- Fixes a model aircraft's propeller to its motor shaft, and must come off again for service.
- Datum: the shaft's front end; forward is positive.
- Shaft: plain, 4 mm diameter, with a 0.5 mm chamfer. The shaft's end must set the axial position.
- Drive ring: from -9.5 to -5. Its rear mouth is 8.7 mm wide and narrows at 15.3° a side to a 6.5 mm bore.
- Propeller hub from -5 to +1, with a 6.2 mm bore; washer to +2.6; then a standard M6 nut, 5.2 mm high, tightened to 1.5 N m.
- Free room from -12 to +20.
- Torque: 0.33 N m peak, at up to 9,400 rpm.
- 6,000 a year, used outdoors.

A plain shaft has to be gripped by friction, so the nut's pull is turned into squeeze. I turn the piece from 6061-T6 bar, bore it in a second chucking and slit it crosswise.

The head tapers from 9 to 6.44 mm over 4.7 mm, matching the ring, and there steps down to 6 mm. Two slits, 0.6 mm wide and 8 mm deep, run past the taper so that four fingers can close.

The step keeps the taper out of the propeller hub. Without it, the taper would still be 6.27 mm wide 5 mm from the head's end, where the hub begins, and the hub's bore is 6.2 mm. The ring's taper ends at 4.6 mm, so the step costs no grip, and it leaves 0.3 mm before the hub for the nut to draw the piece forward.

At 1.5 N m the nut pulls with about 1.5 / (0.2 × 0.006) = 1,250 N. With friction of 0.15 the taper squeezes the shaft with 2,800 N, which holds 0.15 × 2,800 × 0.002 = 0.84 N m against the 0.33 needed. The slit shank has 13 mm² left and carries 94 MPa.

The 4 mm bore is blind and 10 mm deep, so the shaft's end seats on its floor. The M6 thread covers the last 11 mm of the 22 mm length, starting where the washer starts.

The model, in OpenSCAD:

```openscad
// Collet. Its head stands on z = 0, which lies 10 mm behind the shaft's front end, and its M6 thread points forward, to +z. The shaft's end seats on the bore's floor, which sets the axial position.

$fn = 96;
eps = 0.01;

SHAFT_D = 4;
COLLET_L = 22;
COLLET_HEAD = 9;
COLLET_TAPER = 5.5;  // where the taper would reach 6 mm
COLLET_STEP = 4.7;  // where it steps down to 6 mm instead, short of the propeller hub at 5
STEP_R = COLLET_HEAD / 2 - (COLLET_HEAD / 2 - 3) * COLLET_STEP / COLLET_TAPER;  // the taper's radius there
COLLET_BORE = 10;
COLLET_SLIT = [0.6, 8];

module collet() {
    difference() {
        rotate_extrude()
            polygon([
                [0, 0],
                [COLLET_HEAD / 2, 0],
                [STEP_R, COLLET_STEP],
                [3, COLLET_STEP],
                [3, COLLET_L - 0.7],
                [2.3, COLLET_L],
                [0, COLLET_L]
            ]);
        translate([0, 0, -eps])
            cylinder(d = SHAFT_D, h = COLLET_BORE + eps);
        cube([2 * COLLET_HEAD, COLLET_SLIT[0], 2 * COLLET_SLIT[1]], center = true);
        cube([COLLET_SLIT[0], 2 * COLLET_HEAD, 2 * COLLET_SLIT[1]], center = true);
    }
}

collet();
```
